- The face of a guitar capo that presses six steel strings onto a fret with 35 to 52 N. It must not stain or scratch.
- Fingerboards: crowned to 300 to 400 mm radius, up to 52 mm wide. Strings and frets stand 2 mm above them.
- Datum: the capo's pivot axis and a line through it along the metal bar. The bar's underside is 5.2 mm above this line and 14 mm wide. It ends in a 1.3 mm lip that starts 70.3 mm out.
- A metal horn hangs from the bar, its outer face 10.2 mm out, its rounded tip 3.2 mm below the line. The fingerboard's edge must not touch it.
- Under the horn, the other lever's arm swings up when the capo shuts and stops 1.75 mm short of the metal. There the arm's top and the horn's underside both fall outward at 35° to the line. This part must cushion it.
- From -10 to 60 °C; 200,000 a year.

Strings of unequal thickness need a face that gives, so the pad is nitrile rubber of 60 Shore A in a non-staining compound.

- **Face:** hollowed to a 400 mm radius, so the outer strings are pressed as well as the middle ones. The pad is 3.3 mm thick in the middle and about 4.5 mm at the ends. Its working length is 58 mm, enough for a 52 mm neck.
- **Width:** 13 mm, inside the bar's edges, with 1.2 mm bevels along the face.
- **Bumper:** 1.5 mm of rubber over the horn, reaching 5.4 mm below the face. That passes strings and frets and bears on the fingerboard's edge.
- **Foot:** the bumper runs on under the horn. The foot is 2.1 mm thick at its thinnest, in a 1.75 mm gap, so the arm always lands on squeezed rubber.

It is compression moulded lying flat, with the flash line near the glued back and away from the strings. The back copies the bar's draft, so the glue film stays even.

CAD program (FreeCAD, mm):

```python
"""String pad. It lies flat, along -x, as in its mould."""

import FreeCAD as App
import Part
from FreeCAD import Vector
from math import cos, radians, sin, tan

WIDTH = 14
HALF = WIDTH / 2
EDGE_R = 0.8
DRAFT, SHORT_DRAFT = 1.5, 3  # in the deep and the shallow half of each die
HUB_R = 11
CHEEK = 1.3
STRING_PARTING = -HALF + CHEEK
BAR_SLOPE = 16
BAR_SEAT, BAR_LENGTH, LIP = 5.2, 73.3, 1.3
HORN = 10.2
HORN_GAP = 1.5  # above the arm, filled by the string pad's foot; the levers' draft opens it to 1.75
ARM_SLOPE = 51
ARM_TOP = 0.8
PAD_WIDTH = 13
STRING_PAD_T, STRING_PAD_END, BEVEL = 3.3, 71, 1.2
FINGERBOARD_R = 400
BUMPER_T, BUMPER_WIDTH, BUMPER_R = 1.5, 11, 0.5
BUMPER_DROP = 4.5
FOOT_FROM, FOOT_TO, FOOT_SQUEEZE = 8.7, 11.4, 0.6  # the bumper's foot under the horn, which is the closed stop


def slanted(angle):
    """Axes that fall to the left at this angle: (along from the pivot, above that line) gives (x, z)."""
    c, s = cos(radians(angle)), sin(radians(angle))
    return lambda along, above: (-along * c - above * s, -along * s + above * c)


def meet(angle_a, above_a, angle_b, above_b):
    """Where two slanted lines cross."""
    turn = radians(angle_b - angle_a)
    return slanted(angle_a)((above_b - above_a * cos(turn)) / sin(turn), above_a)


def outline(corners, y):
    """A closed outline at y from corners (x, z, radius)."""
    points = [Vector(x, y, z) for x, z, _ in corners]
    edges = []
    for i, corner in enumerate(points):
        radius = corners[i][2]
        before = (points[i - 1] - corner).normalize()
        after = (points[(i + 1) % len(points)] - corner).normalize()
        half_angle = before.getAngle(after) / 2
        reach = radius / tan(half_angle)
        start = corner + before * reach
        if i:
            edges.append(Part.makeLine(end, start))
        else:
            first = start
        end = corner + after * reach
        if radius:
            middle = corner + (before + after).normalize() * (radius / sin(half_angle) - radius)
            edges.append(Part.Arc(start, middle, end).toShape())
    edges.append(Part.makeLine(end, first))
    return Part.Wire(edges)


def inset(corners, distance):
    """The corners of a counterclockwise outline, moved inwards by this distance."""
    points = [Vector(x, 0, z) for x, z, _ in corners]
    moved = []
    for i, corner in enumerate(points):
        radius = corners[i][2]
        come = (corner - points[i - 1]).normalize()
        go = (points[(i + 1) % len(points)] - corner).normalize()
        shift = distance / (1 + come.dot(go))
        convex = come.x * go.z - come.z * go.x > 0
        moved.append((corner.x - (come.z + go.z) * shift,
                      corner.z + (come.x + go.x) * shift,
                      radius - distance if convex else radius + distance))
    return moved


def edges_at(shape, y):
    """The edges that lie in the plane at y."""
    return [e for e in shape.Edges if all(abs(v.Y - y) < 1e-5 for v in e.Vertexes)]


def die_half(corners, y, end, draft):
    """A solid that narrows from the outline at y to a rounded end."""
    narrowing = abs(end - y) * tan(radians(draft))
    solid = Part.makeLoft([outline(corners, y), outline(inset(corners, narrowing), end)], True, True)
    return solid.makeFillet(EDGE_R, edges_at(solid, end))


foot = slanted(ARM_SLOPE - BAR_SLOPE)
HORN_END = ARM_TOP + HORN_GAP

# the string lever's bar and horn, with the bar level
STRING_OUTLINE = [
    (-BAR_LENGTH, HUB_R, 2),
    (-BAR_LENGTH, BAR_SEAT - LIP, 1.2),  # tip and lip
    (-BAR_LENGTH + 2, BAR_SEAT - LIP, 1.2),
    (-BAR_LENGTH + 3, BAR_SEAT, 0.8),
    (-HORN, BAR_SEAT, 0.8),  # horn
    (*meet(ARM_SLOPE - BAR_SLOPE, HORN_END, 90, HORN), 1.2),
    (*foot(0, HORN_END), 1),
    (0, HUB_R, 2)]
near_side = die_half(STRING_OUTLINE, STRING_PARTING, -HALF, SHORT_DRAFT)
far_side = die_half(STRING_OUTLINE, STRING_PARTING, HALF, DRAFT)

start, top, middle = HORN - 1, BAR_SEAT + 1.5, BAR_SEAT - STRING_PAD_T
ends = middle - (STRING_PAD_END - start) ** 2 / (8 * FINGERBOARD_R)
face, rear, sole = -HORN - BUMPER_T, -start - 0.3, ARM_TOP - FOOT_SQUEEZE
profile = [(face, BAR_SEAT, 0), (face, -BUMPER_DROP, 0.8), (*foot(FOOT_TO, sole), 0.6), (*foot(FOOT_FROM, sole), 0.6),
           (*foot(FOOT_FROM, HORN_END + 1), 0.6), (rear, 0, 0.6), (rear, BAR_SEAT, 0)]

y = PAD_WIDTH / 2
arc = Part.Arc(
    Vector(-start, y, ends),
    Vector(-(start + STRING_PAD_END) / 2, y, middle),
    Vector(-STRING_PAD_END, y, ends),
).toShape()
sides = Part.makePolygon([
    Vector(-STRING_PAD_END, y, ends),
    Vector(-STRING_PAD_END, y, top),
    Vector(-start, y, top),
    Vector(-start, y, ends),
])
pad = Part.Face(Part.Wire([arc] + sides.Edges)).extrude(Vector(0, -PAD_WIDTH, 0))
tip_edges = [e for e in pad.Edges
             if e.BoundBox.XMax < -STRING_PAD_END + 0.01 and e.BoundBox.YLength < 0.01]
pad = pad.makeFillet(BEVEL + 0.3, tip_edges)
long_arcs = [e for e in pad.Edges if isinstance(e.Curve, Part.Circle) and e.Length > PAD_WIDTH]
pad = pad.makeChamfer(BEVEL, long_arcs)

bumper = Part.Face(outline(profile, BUMPER_WIDTH / 2)).extrude(Vector(0, -BUMPER_WIDTH, 0))
bumper = bumper.makeFillet(
    BUMPER_R, edges_at(bumper, BUMPER_WIDTH / 2) + edges_at(bumper, -BUMPER_WIDTH / 2))

result = pad.fuse(bumper).cut(far_side).cut(near_side).removeSplitter()  # its back copies the drafted seat
Part.show(result)
```
